Between the elbow and the first wrist joint of a 3 kg robot arm, this link carries 70 N m peak at the elbow and 35 N m at the wrist, and hides seven loose wires that must be tied once on the way. Take the elbow axis as z and the elbow seam as z = 0: the elbow's 79 mm spigot enters from above down to z = −4, with ten radial M3 threads at z = 5.15 and a 3 mm dowel standing out 2.5 mm at x = 36.75; a 10 mm wide rubber ring, 91 mm across, covers the seam. The wrist housing offers a 58 mm socket facing the elbow, its axis along x at z = −40, floor at x = 257, eight radial M2.5 screws at x = 250.35 and a hole for a 2 mm dowel 26.5 mm above its axis. It works indoors among people, with dust and splashes; 1,000 a year.

The two interfaces are square to each other and 40 mm offset, so the link is a bend that runs into a straight tube. A356 cast in a gravity die on a sand core gives the curved hollow for the wires in one piece, which neither a bar nor a plain tube does.

The tube is 64 mm across with a 3.5 mm wall. Its section modulus is 9,540 mm³, so even the full 70 N m gives only 7.3 MPa.

Only the ends are machined: a collar for the elbow's spigot and a 57.96 mm spigot for the wrist, which leaves 0.04 mm play in the socket. The collar's countersinks lie 0.05 mm deeper than the threads, so the screws draw the joint onto its shoulder.

A pad inside the tube at x = 215 gives the cable tie mount a flat seat. The tightest spots are between the collar's countersinks, 6.92 mm wide at z = 5.1, and its rim at z = 9.4: 9.4 − 5.1 − 3.46 = 0.84 mm of metal at the skin, and more with depth. Beside the two dowel holes the core leaves 1.5 mm in the wrist's spigot and 1.6 mm at the collar.

The model, in build123d:

```python
"""Forearm."""

import math
from collections import namedtuple
from types import SimpleNamespace
from build123d import *

FOREARM_LENGTH = 297
STOCK = 1.5  # machining stock on castings
MOUTH_WALL = 3
PLAY = 0.04
SEAM_DRAW = 0.05  # a collar's countersinks lie this much deeper than the spigot's threads, and so draw it onto its shoulder
BOND = 0.02
LEAD_IN = 0.4
PORT_STEP = 0.3
SEAM_GAP = 0.6
REBATE = 1.5
DISC_FLOAT = 0.6
WAVE_WASHER_HEIGHT = 1
LINER = 0.5  # wall of the nylon tube that guards the wires in a hollow shaft
NUT_THREAD = 4
INNER_SEAL_WIDTH = 3
BOARD = 1.6
SHEET = 1
RING_GAP = 1.5
RING_SEAT = 0.6
PITCH = {2: 0.4, 2.5: 0.45, 3: 0.5, 4: 0.7, 5: 0.8, 6: 1, 8: 0.75, 16: 1.5}  # M8 and M16 are fine threads
CLEARANCE = {2: 2.4, 2.5: 2.9, 3: 3.4, 4: 4.5, 5: 5.5, 6: 6.6}
SUNK_HEAD = {2.5: 5.6, 3: 6.72, 4: 8.96}  # ISO 10642
HEAD_BELOW = 0.1  # a seam screw's head under the collar's skin
Screws = namedtuple("Screws", "count m length circle")
Bearing = namedtuple("Bearing", "name bore d width")
B6700 = Bearing("6700", 10, 15, 4)
B6704 = Bearing("6704", 20, 27, 4)
B6802 = Bearing("6802", 15, 24, 5)
B6804 = Bearing("6804", 20, 32, 7)


class JointSize:
    """One size of joint. Its z is the joint's axis, from the output (-z) to the cap; the side port lies along +x."""

    def __init__(self, **sizes):
        self.__dict__.update(sizes)
        self.r = self.d / 2
        self.collar_r = self.r - self.ring_wall
        self.socket_r = self.spigot / 2
        self.spigot_r = self.socket_r - PLAY / 2
        self.throat_r = self.socket_r - self.shoulder
        self.mouth_r = self.r - MOUTH_WALL
        self.rebate_r = self.mouth_r + REBATE
        self.hub_r = self.front.d / 2 + 3
        self.cable_r = self.tube / 2 - 1.1 - LINER
        # stations along the axis, from the output to the cap
        self.z_seam = -self.edge - self.ring
        self.z_flange = self.z_seam - self.sink
        self.z_flange_hub = self.z_flange - self.flange_hub
        self.z_output = self.z_flange + self.flange_web
        self.z_cup = self.z_output + self.inner_ring_width
        self.z_rollers = self.z_cup - self.roller + 0.5
        self.z_web = self.z_cup + self.cup_length
        self.z_roller_flange = -self.edge + self.roller_screws.m + 0.5
        self.z_ledge = self.z_roller_flange + self.roller_screws.length / 2
        self.z_front_bearing = self.z_web + self.seal_width + 0.5
        self.z_hub = self.z_front_bearing + self.front.width - 0.5
        self.z_stack = self.z_front_bearing + self.front.width + 1.5
        self.z_floor = self.z_stack - self.winding - 1
        self.z_rear_bearing = self.z_stack + self.stack + 1
        self.z_pilot = self.z_rear_bearing + self.winding
        self.z_deck = self.z_pilot + 2
        self.z_brake = self.z_rear_bearing + self.rear.width + WAVE_WASHER_HEIGHT + self.plate_floor
        self.z_journal_end = self.z_brake - DISC_FLOAT
        self.z_posts = self.z_brake + 2
        self.z_shaft_end = self.z_brake + self.brake_length
        self.z_board = self.z_shaft_end + 6
        self.z_tube_end = self.z_board - RING_GAP - RING_SEAT
        self.z_cable_plate = self.z_board + BOARD + self.upper_post
        self.z_boss = self.z_cable_plate + SHEET + self.upper_post
        self.z_cam = self.z_web - self.ring_gear_width - 0.5
        self.z_inner_seal = self.z_cam - NUT_THREAD
        self.z_nose = self.z_inner_seal + 0.3
        self.z_nut = self.z_inner_seal - INNER_SEAL_WIDTH - LEAD_IN
        self.at_port = SimpleNamespace(**vars(self) | {"sink": self.port_sink})  # the sizes of the port's seam


ELBOW = JointSize(
    name="Elbow", d=91, edge=57, port=47, ring=10, blend=6,
    rim=35, top=54, cap_round=5, post_r=38.5, post_angles=(51, 129, 231, 309), post_m=3,
    panel_tip=(-24, 16), panel_back=(-16, 10),
    ring_wall=2, spigot=79, sink=4, port_sink=1, shoulder=5.5, dowel=3, seam_screws=Screws(10, 3, 10, None), cap_wall=2.5, cap_screw=10,
    flange_web=5, flange_bore=67, flange_screws=Screws(8, 4, 10, 36), flange_hub=4, tube=10, guide=B6700, inner_seal=17,
    inner_ring_width=12, land=45, output_seal=52, output_seal_width=4, roller_circle=50, roller=2.4, nose=63, roller_d=84, roller_screws=Screws(12, 3, 12, 77),
    gear=20, cup_d=50.8, cup_length=29, boss=32, boss_length=3.5, cup_screws=Screws(8, 4, 10, 24), cup_dowel_r=13.5,
    ring_gear=70, ring_gear_width=7.5, gear_collar=54, gear_screws=Screws(12, 3, 12, 62),
    front=B6804, rear=B6804, seal=28, seal_width=4, seat=16, nut=22, rear_seat=18, shaft_bore=12, washer_sheet=0.4,
    stator=60, stack=10, winding=4.5, air_gap=43, drum=33, motor_torque=0.5, amps=3.6,
    plate_floor=2, brake=50, brake_length=11, brake_screws=Screws(3, 3, 12, 43), brake_torque=0.5,
    post_flats=5.5, post_stud=10, upper_post=10, upper_stud=6, grommet_bore=5, tie_at=(16, 129), board_flat=33,
    core_floor=-17.5, core_gap=-17.5, core_side=0, rated=35, peak=70,
    gauge=20, phase_leads=1, wire_lengths={"bore": 36, "shaft": 140, "motor": 67, "brake": 41},
    plugs={"motor": "JST VH 3", "port": "Nano-Fit 2x4", "bore": "JST PH 7", "brake": "JST PH 2"},
    sockets={"motor": (26.5, -9, 90), "port": (26, 7, 180), "bore": (-32.5, 2, 90), "brake": (26.5, -20, 90)})
WRIST = JointSize(
    name="Wrist", d=68, edge=42, port=43, ring=7, blend=7,
    rim=30, top=45, cap_round=4, post_r=27.5, post_angles=(60, 180, 300), post_m=2.5,
    panel_tip=(-18, 11), panel_back=(-14, 7),
    ring_wall=1.5, spigot=58, sink=3, port_sink=3, shoulder=5, dowel=2, seam_screws=Screws(8, 2.5, 8, None), cap_wall=2, cap_screw=6,
    flange_web=3.5, flange_bore=48, flange_screws=Screws(8, 3, 8, 23), flange_hub=3.5, tube=10, guide=B6700, inner_seal=17,
    inner_ring_width=10, land=30, output_seal=37, output_seal_width=4, roller_circle=35, roller=2, nose=46, roller_d=62, roller_screws=Screws(8, 3, 10, 56),
    gear=14, cup_d=35.6, cup_length=23.5, boss=23, boss_length=3, cup_screws=Screws(8, 3, 8, 17), cup_dowel_r=9.5,
    ring_gear=50, ring_gear_width=5.5, gear_collar=38, gear_screws=Screws(8, 3, 10, 44),
    front=B6802, rear=B6704, seal=21, seal_width=3, seat=14, nut=21, rear_seat=18, shaft_bore=11, washer_sheet=0.3,
    stator=50, stack=8, winding=4, air_gap=35, drum=26, motor_torque=0.25, amps=1.1,
    plate_floor=2, brake=44, brake_length=9, brake_screws=Screws(3, 2, 10, 39), brake_torque=0.2,
    post_flats=5, post_stud=8, upper_post=6, upper_stud=4.5, grommet_bore=5, tie_at=(13, 180), board_flat=25,
    core_floor=-21.5, core_gap=11.5, core_side=18, rated=10, peak=35,
    gauge=26, phase_leads=2, wire_lengths={"bore": 33, "shaft": 110, "motor": 50, "brake": 33},
    plugs={"motor": "JST PH 6", "port": "JST PH 7", "bore": "JST PH 7", "brake": "JST PH 2"},
    sockets={"motor": (21, -6, 90), "port": (21, 10, 90), "bore": (-12, 20.8, 30), "brake": (19.3, -17, 90)})
DOWEL_LENGTH, DOWEL_PROUD = 6, 2.5
ARM_WALL = 3.5
FOREARM_R, FOREARM_OFFSET, FOREARM_FLARE = 32, 40, 14
FOREARM_SPAN = FOREARM_LENGTH - WRIST.port
FOREARM_BEND = (((45.5, 0), (-45.5, 0), 45.5), ((45.5, 6), (-43, 14), 45), ((48, 8), (-18, 50), 35), ((54, 8), (30, 72), 32), ((80, 8), (80, 72), 32))
FOREARM_BEND_ROOM = (((34, 0), (-34, 0), 34), ((30, 16), (-36, 17), 34), ((42, 12), (-16, 45), 33), ((54, 11.5), (31, 68.5), 28.5), ((80, 11.5), (80, 68.5), 28.5))
MOUNT = 10
FOREARM_PADS = (215,)
X = Vector(1, 0, 0)
Z = Vector(0, 0, 1)
UP = (Align.CENTER, Align.CENTER, Align.MIN)
DOWN = (Align.CENTER, Align.CENTER, Align.MAX)


def polar(r, angle, z=0):
    return Vector(r * math.cos(math.radians(angle)), r * math.sin(math.radians(angle)), z)


def section(points):
    """Half section of a round piece, from (radius, z) corners."""
    with BuildSketch(Plane.XZ) as sketch:
        with BuildLine():
            Polyline(*points, close=True)
        make_face()
    return sketch.sketch


def chamfered(corners):
    """The corners of a closed outline; one given as (r, z, size) is broken by that size."""
    points = []
    for before, corner, after in zip(corners[-1:] + corners[:-1], corners, corners[1:] + corners[:1]):
        if len(corner) == 2:
            points.append(corner)
            continue
        for other in (before, after):
            share = corner[2] / math.dist(corner[:2], other[:2])
            points.append((corner[0] + share * (other[0] - corner[0]), corner[1] + share * (other[1] - corner[1])))
    return points


Holes = namedtuple("Holes", "mouths d depth kind sink", defaults=("drill", 0))


def spaced(count, start=None):
    """Evenly spaced angles that straddle +x, unless a start is given."""
    return [(180 / count if start is None else start) + k * 360 / count for k in range(count)]


def on_face(r, angles, z, way):
    return [Plane(polar(r, a, z), x_dir=polar(1, a), z_dir=Z * way) for a in angles]


def on_rim(r, angles, z):
    return [Plane(polar(r, a, z), x_dir=Z, z_dir=polar(1, a)) for a in angles]


def moved(holes, frame):
    return {name: h._replace(mouths=[Plane(frame * m.location) for m in h.mouths]) for name, h in holes.items()}


def cut_holes(holes):
    """Cuts named sets of holes from the piece that is being built."""
    for h in holes.values():
        r = h.d / 2
        mouth = [(0, 0.1), (h.sink / 2 + 0.1, 0.1), (r, r - h.sink / 2)] if h.sink else [(0, 0.1), (r, 0.1)]
        floor = [(r, -h.depth), (0, -h.depth)]
        if h.kind == "tap":
            core, drilled = r - PITCH[h.d] / 2, h.depth + 1.6 * PITCH[h.d]
            floor = [(r, -h.depth), (core, -h.depth), (core, -drilled), (0, -drilled)]
        with Locations(*h.mouths):
            add(Solid.revolve(section(mouth + floor).face(), 360, Axis.Z), mode=Mode.SUBTRACT)


def turned(points, holes=None):
    """A round piece from its half section, with its holes."""
    with BuildPart() as piece:
        revolve(section(points), Axis.Z)
        cut_holes(holes or {})
    return piece.part


def collar_corners(j):
    tip = j.ring - SEAM_GAP
    return [(j.collar_r, 0), (j.collar_r, tip), (j.socket_r, tip, LEAD_IN), (j.socket_r, -j.sink)]


def seam_screw_seats(j, r, deeper=0):
    return on_rim(r, spaced(j.seam_screws.count), j.ring / 2 + 0.15 - deeper)


def dowel_seat(j, way):
    return on_face(j.socket_r - j.shoulder / 2, [0], -j.sink, way)


def collar_holes(j):
    m = j.seam_screws.m
    return {"collar screws": Holes(seam_screw_seats(j, j.collar_r, SEAM_DRAW), CLEARANCE[m], j.collar_r - j.socket_r + 0.5, sink=SUNK_HEAD[m] + 2 * HEAD_BELOW),
            "collar dowel": Holes(dowel_seat(j, 1), j.dowel + 0.2, DOWEL_PROUD + 0.5)}


def spigot_holes(j):
    return {f"{j.name} spigot screws": Holes(seam_screw_seats(j, j.socket_r), j.seam_screws.m, j.socket_r - j.flange_bore / 2 + 0.3, "tap through"),
            f"{j.name} spigot dowel": Holes(dowel_seat(j, -1), j.dowel + BOND, DOWEL_LENGTH - DOWEL_PROUD, "ream")}


def collar_cut(j):
    """What is turned away from a casting to leave a collar."""
    return turned(chamfered([(j.r + 5, 0), *collar_corners(j), (0, -j.sink), (0, j.ring + 5), (j.r + 5, j.ring + 5)]))


def spigot_cut(j):
    """What is turned away from a casting to leave a spigot."""
    r, end = j.spigot_r, -j.sink
    return turned(chamfered([(0, end), (r, end, LEAD_IN), (r, j.ring), (j.r + 5, j.ring), (j.r + 5, end - 5), (0, end - 5)]))


def leave_pads(seats):
    """Takes the tie mounts' pads out of the hollow that is being built."""
    with Locations(*seats):
        Box(MOUNT + 1, MOUNT + 1, 6, align=DOWN, mode=Mode.SUBTRACT)


FOREARM_END_SEAM = Plane((FOREARM_SPAN, 0, -FOREARM_OFFSET), x_dir=Z, z_dir=-X).location
FOREARM_TUBE = FOREARM_SPAN - FOREARM_BEND[-1][0][0]
FOREARM_MOUNTS = [Plane((x, 0, 1 + ARM_WALL - FOREARM_R - FOREARM_OFFSET), x_dir=X) for x in FOREARM_PADS]


def bend(rows):
    """A smooth quarter bend between two circles, in two mirrored halves."""
    halves = [Face.make_bezier_surface([[(a[0], 0, -a[1]), (a[0], 2 * w * side, -a[1]), (b[0], 2 * w * side, -b[1]), (b[0], 0, -b[1])] for a, b, w in rows],
                                       [[1, 1 / 3, 1 / 3, 1]] * len(rows)) for side in (1, -1)]
    arcs = ShapeList(e for half in halves for e in half.edges() if e.bounding_box().size.Y > 1).sort_by(Axis.X)
    return Solid(Shell(halves + [Face(Wire(arcs[:2])), Face(Wire(arcs[2:]))]))


def forearm_skin(beyond=STOCK):
    j, lip = WRIST, WRIST.r - PORT_STEP
    with BuildPart() as skin:
        add(bend(FOREARM_BEND))
        Cylinder(ELBOW.r, ELBOW.ring - SEAM_GAP + beyond, align=UP)
        add(turned([(0, -j.sink - beyond), (j.socket_r + STOCK, -j.sink - beyond), (j.socket_r + STOCK, j.ring - STOCK - 2), (lip, j.ring - STOCK), (lip, j.ring + 1),
                    (FOREARM_R, j.ring + FOREARM_FLARE), (FOREARM_R, FOREARM_TUBE), (0, FOREARM_TUBE)]).moved(FOREARM_END_SEAM))
    return skin.part


def forearm_room():
    j, r, end_r = ELBOW, FOREARM_R - ARM_WALL, WRIST.flange_bore / 2
    with BuildPart() as room:
        add(bend(FOREARM_BEND_ROOM))
        with Locations((0, 0, STOCK - j.sink)):
            Cylinder(j.socket_r - STOCK, j.ring + 8, align=UP)
        add(turned([(0, -10), (end_r, -10), (end_r, WRIST.ring + 1), (r, WRIST.ring + FOREARM_FLARE), (r, FOREARM_TUBE), (0, FOREARM_TUBE)]).moved(FOREARM_END_SEAM))
        leave_pads(FOREARM_MOUNTS)
    return room.part


def forearm_holes():
    return {**collar_holes(ELBOW), **moved(spigot_holes(WRIST), FOREARM_END_SEAM)}


with BuildPart() as arm:
    add(forearm_skin())
    add(forearm_room(), mode=Mode.SUBTRACT)
    add(collar_cut(ELBOW), mode=Mode.SUBTRACT)
    add(spigot_cut(WRIST).moved(FOREARM_END_SEAM), mode=Mode.SUBTRACT)
    cut_holes(forearm_holes())

result = arm.part
```
